A mobile robot's front bay needs a carrier for about 2.5 kg of electronics and charging gear, 500 a year. It hangs between two steel walls 405.3 mm apart, on M6 screws at y = ±50 mm, and enters from the front; there is room from y = −104 to +101, where the front hatch's hinge hooks reach in at both sides. From the middle between the walls, x across and y forward, the carrying surface lies 115 mm below those screws. M4 screws hold the cased units at (−183, −38), (−61, −38), (±44, −41), (61, −33), (183, −33), (−181, 59) and (−119, 59). A sounder with a 32 mm mouth speaks downward at (−150, 59). Below the tray hangs an insulating block centred on (0, 59), held by M5 screws at ±88 and ±22 from its centre. Its live studs, with 16 mm collars, rise past the tray at ±50 and ±17 from the same centre.

A U of 3.04 mm mild steel, laser-cut and bent twice, spans the bay without any welding. It is 404.3 mm wide outside, half a millimetre short of each wall, so it slides in freely. The screws then draw its tall sides out to the walls; their 7.5 mm holes allow for bending errors.

The floor is 196 mm long and holds all the units. Clinch nuts are pressed into drilled holes for the M4 and M5 screws, so that these need no spanner on the far side once the tray is in.

The live studs matter most. Separate holes would leave steel between them, so one window of 144 x 60 mm surrounds all four. Its edge stays 5 mm from the collars lengthwise and 14 mm sideways. A 36 mm hole lets the sounder be heard. Zinc plating protects the sheet.

CAD program (build123d, mm):

```python
"""Front tray. The part's x and y are the brief's, but UNITS and DOCK_Y count y from the robot's middle, 466 mm further back; z = 0 is the ground, 50 mm below the carrying surface."""

from build123d import *

def grid(xs, ys):
    return [(x, y) for y in ys for x in xs]


def four(x, y):
    return grid((-x, x), (-y, y))


T3 = 3.04
T6 = 6.35
CLEAR = {3: 3.4, 4: 4.5, 5: 5.5, 6: 6.6, 8: 9, 10: 11}  # clearance holes by thread
CLINCH = {4: 5.4, 5: 6.4, 6: 8.7}  # holes for self-clinching nuts
SIDES = (-1, 1)  # left and right, or rear and front
END_HALF = 219
POST_IN = 10
WALL_X = END_HALF - POST_IN - T6
TRAY_HALF = WALL_X - 0.5  # the screws draw the tall sides out to the walls
TRAY_Z, TRAY_Y, TRAY_L, TRAY_TOP, TRAY_SCREW_Y, TRAY_SCREW_Z = 50, 466, 196, 178, 50, 165
SOUNDER_WAY = 36  # the sounder speaks down through the front tray
DOCK_Y = 525
DOCK_SCREWS = four(88, 22)
CONTACT_X = 50
UNITS = {
    "Motor controller": ((160, 110, 45), (0, 80), "floor"),
    "Lift controller": ((90, 80, 35), (67, 196), "floor"),
    "Computer": ((110, 110, 50), (-122, 428), "front"),
    "Router": ((76, 90, 30), (0, 425), "front"),
    "Safety controller": ((110, 120, 80), (122, 433), "front"),
    "Sounder": ((50, 50, 30), (-150, 525), "front"),
    "Main fuse": ((60, 30, 25), (-150, -405), "rear"),
    "Isolator": ((70, 70, 60), (-146, -520), "rear"),
    "Fuse block": ((56, 110, 40), (152, -438), "rear"),
    "Charging socket": ((38, 50, 50), (162, -536), "rear"),
    "Converter": ((70, 100, 35), (-75, -45), "floor"),
    "Precharge relay": ((36, 60, 50), (-92, -145), "floor"),
    "Precharge resistor": ((50, 22, 16), (12, -40), "floor"),
}
CONTACTOR, CONTACTORS = (50, 50, 62), [(64, -135), (-20, -135), (82, -65)]  # on the floor
FOOT = 12
HUNG = (Align.CENTER, Align.CENTER, Align.MAX)


def moved(points, by):
    return [(x + by[0], y + by[1]) for x, y in points]


def shifted(points, by):
    """An open polyline moved to its right, with mitred corners."""
    ways = [(Vector(b) - Vector(a)).normalized() for a, b in zip(points, points[1:])]
    rights = [Vector(w.Y, -w.X) for w in ways]
    corners = [Vector(p) + (m + n) * (by / (1 + m.dot(n))) for p, m, n in zip(points, rights[:1] + rights, rights + rights[-1:])]
    return [(c.X, c.Y) for c in corners]


def outline(*corners):
    """A closed outline through corners (x, y) or (x, y, radius)."""
    if sum(a[0] * b[1] - a[1] * b[0] for a, b in zip(corners, corners[1:] + corners[:1])) < 0:
        corners = corners[::-1]
    with BuildSketch() as shape:
        Polygon(*[c[:2] for c in corners], align=None)
        for c in corners:
            if len(c) == 3:
                fillet(shape.vertices().sort_by_distance(c[:2])[0], c[2])
    return shape.sketch


def folded(path, t, r):
    """The section of a sheet that lies to the right of path and is bent to the inner radius r."""
    other = shifted(path, t)
    left = [(Vector(b) - Vector(a)).cross(Vector(c) - Vector(b)).Z > 0 for a, b, c in zip(path, path[1:], path[2:])]
    near = [(*p, r if turn else r + t) for p, turn in zip(path[1:], left)]
    far = [(*p, r + t if turn else r) for p, turn in zip(other[1:], left)]
    return outline(path[0], *near, path[-1], other[-1], *far[::-1], other[0])


def drill(plane, diameter, points, depth=None):
    """Holes in the part that is open: blind into the plane, or through all."""
    with Locations(plane), Locations(*points):
        Cylinder(diameter / 2, depth or 3000, align=HUNG if depth else (Align.CENTER,) * 3, mode=Mode.SUBTRACT)


def feet(size, at=(0, 0)):
    return moved([(s * (size[0] + FOOT) / 2, 0) for s in SIDES], at)


def unit_screws(stand):
    cases = [(size, at) for size, at, on in UNITS.values() if on == stand] + [(CONTACTOR, at) for at in CONTACTORS if stand == "floor"]
    return [p for size, at in cases for p in feet(size, at)]


nuts = moved(unit_screws("front"), (0, -TRAY_Y))
floor = TRAY_Z
dock = True

half, low = TRAY_HALF, floor - T3
with BuildPart() as pan:
    extrude(Plane.XZ * folded([(half, TRAY_TOP), (half, low), (-half, low), (-half, TRAY_TOP)], T3, T3), amount=TRAY_L / 2, both=True)
    drill(Plane.YZ, CLEAR[6] + 0.9, grid((-TRAY_SCREW_Y, TRAY_SCREW_Y), [TRAY_SCREW_Z]))
    drill(Plane.XY, CLINCH[4], nuts)
    if dock:
        drill(Plane.XY, CLINCH[5], moved(DOCK_SCREWS, (0, DOCK_Y - TRAY_Y)))
        with BuildSketch(), Locations((0, DOCK_Y - TRAY_Y)):
            RectangleRounded(2 * CONTACT_X + 44, 60, 8)  # no steel lies under the live studs and their terminals
        extrude(amount=TRAY_Z, mode=Mode.SUBTRACT)
        drill(Plane.XY, SOUNDER_WAY, moved([UNITS["Sounder"][1]], (0, -TRAY_Y)))

result = pan.part
```
